- Protects one lower corner of a 3.5 kg portable computer and is the foot it stands on.
- Datum: the point where the two side walls would meet, at ground level.
- The case corner is cut at 45 degrees, 15 mm back along each wall. Its underside is 3 mm above the ground, and its lower edge has a 2.5 mm bevel.
- The underside has a tapped M2.5 hole, right through 5 mm of metal, 19 mm in from both walls.
- Room: 23 mm along each wall, where doors begin; 14 mm above the ground, where a handle begins; 44 mm in under the case, where a cover plate begins.
- Load: a 100 mm drop onto this corner, 3.4 J.
- Wet and dirty floors, van shelves.
- 240,000 a year, four to a machine, all corners alike.

The corner must give before the case does, so the piece is a moulded thermoplastic elastomer. It wraps both walls and the 45-degree face, standing 2.7 mm out, and ends 13.5 mm above the ground, just under the handle. A 45-degree cut along its lower outer edge follows the case's bevel, so the rubber there doesn't grow thick.

Under the case lies a 1.5 mm web with a tapered foot 1.5 mm high below it, which fills the 3 mm to the ground. One shoulder screw holds the piece through a 4.1 mm hole. Its 1.25 mm shoulder seats on the metal and squeezes the web by a sixth, so the screw can be tight without crushing the rubber. The head lies in a 7.8 mm recess in the foot, off the floor. The shape is symmetrical about the diagonal, so one tool serves every corner.

CAD program (CadQuery, mm):

```python
"""Bumper. About the base's corner, which lies toward +x and +y."""

from math import sqrt
import cadquery as cq

CORNER = 15
UNDER = 3
FLOOR = 5
BEVEL = 2.5
BUMPER_PROUD, BUMPER_TOP, BUMPER_LEG, BUMPER_SCREW, BUMPER_WEB = 2.7, 13.5, 20, (-19, -19), 1.5
SHOULDER, SHOULDER_HEAD = (4, 1.25), 7  # the screw seats on the chassis and squeezes the web by a sixth
DRAFT = 0.6


def bumper_seat():
    return (
        cq.Workplane("XY", origin=(0, 0, BUMPER_TOP + 1))
        .polyline([(0, -60), (0, -CORNER), (-CORNER, 0), (-60, 0), (-60, -60)])
        .close()
        .extrude(UNDER - BUMPER_TOP - 1, taper=DRAFT)
        .faces("<Z")
        .edges()
        .chamfer(BEVEL - 0.1)
        .translate((0.1, 0.1, 0))
    )


out, c = BUMPER_PROUD, CORNER - BUMPER_PROUD * (sqrt(2) - 1)
web_bottom = UNDER - BUMPER_WEB

outline = [(out, -BUMPER_LEG), (out, -c), (-c, out), (-BUMPER_LEG, out), (-38, -15), (-15, -38)]
profile = cq.Sketch().polygon(outline + outline[:1]).vertices().fillet(2)
part = (
    cq.Workplane("XY", origin=(0, 0, BUMPER_TOP))
    .placeSketch(profile)
    .extrude(web_bottom - BUMPER_TOP, taper=1)
    .faces(">Z")
    .edges()
    .chamfer(1)
)

diagonal = 1 / sqrt(2)
for (x, y), reach in (((1, 0), out), ((0, 1), out), ((diagonal, diagonal), out - CORNER / sqrt(2))):
    slope = cq.Plane(origin=(x * reach, y * reach, FLOOR), normal=(x, y, -1))
    part = part.cut(cq.Workplane(slope).rect(200, 200).extrude(100))

foot = cq.Sketch().rect(20, 16, angle=-45).vertices().fillet(4)
part = part.union(
    cq.Workplane("XY", origin=(*BUMPER_SCREW, web_bottom)).placeSketch(foot).extrude(-web_bottom, taper=20)
)
part = part.cut(bumper_seat())

screw = cq.Workplane("XY", origin=(*BUMPER_SCREW, 0))
part = part.cut(screw.circle((SHOULDER_HEAD + 0.8) / 2).extrude(web_bottom))
part = part.cut(screw.circle((SHOULDER[0] + 0.1) / 2).extrude(UNDER))

result = part
```
